- Cross member of a small belt conveyor that lifts sealed pouches to an exit slot. One design serves four places: under the idler drum, under a foam pressure roller, and twice as a plain tie.
- Datum: the conveyor's mid-plane. The side plates' inner faces lie 42 mm to either side and have 4.5 mm holes for M4 screws.
- Drum and roller turn freely on it, with 8.2 mm bores, at up to 60 rpm.
- Allow 100 N of belt pull, spread over the length.
- It must keep the side plates parallel.
- Dry, with tablet dust; no lubrication.
- 600 a year.

The same piece has to be both spacer and bearing pin. Its length, 84 mm between square faces, sets the gap between the side plates, and the two M4 screws clamp them against it.

8 mm diameter gives the 8.2 mm bores 0.2 mm of running clearance. Under the belt, 100 N x 84 mm / 8 on 50 mm³ is about 21 MPa, and the bend is a few hundredths of a millimetre.

304 bar stays clean without plating, which would wear off under a dry roller. The bar is faced, drilled and tapped on the lathe, 13 mm deep at each end. It has no shoulders or grooves, so it can't be fitted the wrong way round.

The model, in CadQuery:

```python
"""Conveyor axle."""

import cadquery as cq

CONVEYOR_HALF = 42
AXLE_D = 8

result = (
    cq.Workplane("XY")
    .circle(AXLE_D / 2)
    .extrude(CONVEYOR_HALF, both=True)
    .cut(cq.Workplane("XY", origin=(0, 0, -CONVEYOR_HALF)).circle(4 / 2).extrude(13))
    .cut(cq.Workplane("XY", origin=(0, 0, CONVEYOR_HALF - 13)).circle(4 / 2).extrude(13))
)
```
